Please design the light filling for a drone propeller blade. The blade turns anticlockwise seen from above, and its tip is 700 mm from the rotor's axis.

The outer shape is fixed:

| Radius, mm | Chord, mm | Thickness, mm | Pitch |
|---|---|---|---|
| 120 | 68 | 14.5 | 10° |
| 210 | 97 | 10.5 | 16° |
| 340 | 78 | 7.5 | 12° |
| 500 | 60 | 5.2 | 9° |

The root is round, 56 mm across and 16 mm thick, about a pivot at 51 mm radius with an 18 mm bush. It bears a pull of 5.6 kN and 100 N m of bending, so it must be solid laminate.

The skin is carbon-epoxy prepreg. It is wrapped round your part and cured on it at 125 °C and 0.5 MPa. 600 pieces a year, all alike enough for blades to be matched in pairs.

The core only has to hold the skins apart and survive their cure. Rigid PMI foam (polymethacrylimide) of 110 kg/m3 does both: it bears 180 °C, and 3 MPa when cold, against 125 °C and 0.5 MPa. It is pressed in a two-part mould, so every core repeats the same twisted shape.

It starts at 95 mm radius, outside the round root, which stays solid around the bush. There it leaves 4 mm of laminate on each face. The skin thins to 2.2 mm at 120 mm, 1 mm at 210 mm and 0.8 mm toward the tip, as the bending falls.

The core ends at 540 mm. Beyond that the blade is under 5 mm thick, and two skins leave little to fill.

Across the chord it runs from 4 to 80% at 210 mm radius and from 14 to 54% at its end. Leading and trailing edges are therefore solid carbon. The hand is that of an anticlockwise blade.

CAD program (FreeCAD, mm):

```python
"""Lower blade core, for the rotor that turns anticlockwise.

The origin is at the pivot, 51 mm out from the rotor's axis, at half the root's thickness; +X runs to the tip and +Z is up.
The tables and the upper core are those of a clockwise blade, with its leading edge toward -Y; the last step mirrors it.
"""

import math

import FreeCAD as App
import Part
from FreeCAD import Vector

PIVOT_X = 51
ROOT_T = 16
ROOT_R, ROOT_DRAFT, EDGE_T = 28, 2, 0.9
BLADE = [  # radius; leading edge y, z; trailing edge y, z; thickness; camber; 1 a slab to 0 an aerofoil
    (80, -ROOT_R, 0, ROOT_R, 0, ROOT_T, 0, 1),
    (100, -28.5, 1.5, 31, -2.5, 15.5, 0.3, 0.75),
    (120, -28.5, 4.5, 39, -7, 14.5, 1, 0.45),
    (145, -28.5, 7.5, 50, -12.5, 13, 2.5, 0.15),
    (175, -29, 8.7, 60, -16.8, 11.5, 3.5, 0),
    (210, -29.5, 8.8, 64, -18.6, 10.5, 4, 0),
    (250, -29.5, 8.5, 60.5, -17.2, 9.5, 4, 0),
    (290, -29.5, 7.8, 54, -13.5, 8.5, 3.5, 0),
    (340, -29.5, 7, 46.5, -9.7, 7.5, 3, 0),
    (420, -29, 5.5, 38.5, -7.3, 6.3, 2.6, 0),
    (500, -28, 4.3, 31, -5.5, 5.2, 2.2, 0),
    (580, -27, 3.3, 24.5, -4, 4.3, 1.8, 0),
    (630, -25, 2.6, 21, -3.1, 3.8, 1.5, 0),
    (665, -19.5, 2, 18.5, -2.3, 3.2, 1.2, 0),
    (700, -9, 1.2, 16, -1.4, 2.6, 0.8, 0),
]
CORE = [  # radius; from and to, in parts of the chord; skin. Inboard of it the root is solid laminate
    (95, 0.1, 0.9, 4),
    (120, 0.06, 0.92, 2.2),
    (150, 0.04, 0.86, 1.3),
    (210, 0.04, 0.8, 1),
    (290, 0.05, 0.76, 1),
    (380, 0.07, 0.7, 0.9),
    (470, 0.1, 0.64, 0.8),
    (540, 0.14, 0.54, 0.8),
]


def read_off(rows, radius):
    """A table's values at a radius, on a smooth curve that leaves the root level and never overshoots."""
    steps = [b[0] - a[0] for a, b in zip(rows, rows[1:])]
    rates = [[(v - u) / h for u, v in zip(a[1:], b[1:])] for a, b, h in zip(rows, rows[1:], steps)]
    slopes = [[0] * len(rates[0]), *([2 * p * q / (p + q) if p * q > 0 else 0 for p, q in zip(a, b)] for a, b in zip(rates, rates[1:])), rates[-1]]
    k = max(i for i in range(len(steps)) if rows[i][0] <= radius)
    t, h = (radius - rows[k][0]) / steps[k], steps[k]
    return [(1 + 2 * t) * (1 - t) ** 2 * a + t * (1 - t) ** 2 * h * p + t * t * (3 - 2 * t) * b + t * t * (t - 1) * h * q
            for a, b, p, q in zip(rows[k][1:], rows[k + 1][1:], slopes[k], slopes[k + 1])]


def aerofoil(radius, first=0, last=1, skin=0):
    """The blade's section at a radius, with NACA four-digit thickness; or its core's, over a part of the chord and a skin thinner."""
    lead_y, lead_z, trail_y, trail_z, thickness, camber, slab = read_off(BLADE, radius)

    def point(s, side):
        naca = 5 * (0.2969 * math.sqrt(s) - 0.126 * s - 0.3516 * s**2 + 0.2843 * s**3 - 0.1036 * s**4)
        half = (1 - slab) * ((thickness - EDGE_T * 0.3) * naca + EDGE_T * s / 2) + slab * thickness / 2 - skin
        return Vector(radius - PIVOT_X, lead_y + s * (trail_y - lead_y), lead_z + s * (trail_z - lead_z) + 4 * camber * s * (1 - s) + side * half)

    draft = (thickness / 2 - skin) * math.tan(math.radians(ROOT_DRAFT)) / (trail_y - lead_y)
    round_nose = 0 if skin else 1 - slab
    start, end = first + draft + round_nose * 0.04, last - draft
    spots = [(math.sqrt(start) + (math.sqrt(end) - math.sqrt(start)) * k / 8) ** 2 for k in range(9)]
    edges = []
    for side in (1, -1):
        nose, shoulder = point(first, 0), point(start, side)
        pull = (nose + shoulder) * 0.5 + (nose - point(start, 0)) * (0.45 * round_nose)
        nose_curve = Part.BezierCurve()
        nose_curve.setPoles([nose, pull, shoulder])
        surface_curve = Part.BSplineCurve()
        surface_curve.interpolate(Points=[point(s, side) for s in spots], Parameters=[float(k) for k in range(9)])
        edges += [nose_curve.toShape(), surface_curve.toShape(),
                  Part.LineSegment(point(end, side), point(last, 0)).toShape()]
    return Part.Wire(edges)


def stations(rows, count):
    return [rows[0][0] + (rows[-1][0] - rows[0][0]) * (k / count) ** 1.25 for k in range(count + 1)]


def make_upper_blade_core():
    sections = [aerofoil(radius, *read_off(CORE, radius)) for radius in stations(CORE, 22)]
    return Part.makeLoft(sections, True, False, False, 8)  # solid, not ruled, not closed, degree up to 8


core = make_upper_blade_core().mirror(Vector(0, 0, 0), Vector(0, 1, 0))

result = core
Part.show(result)
```
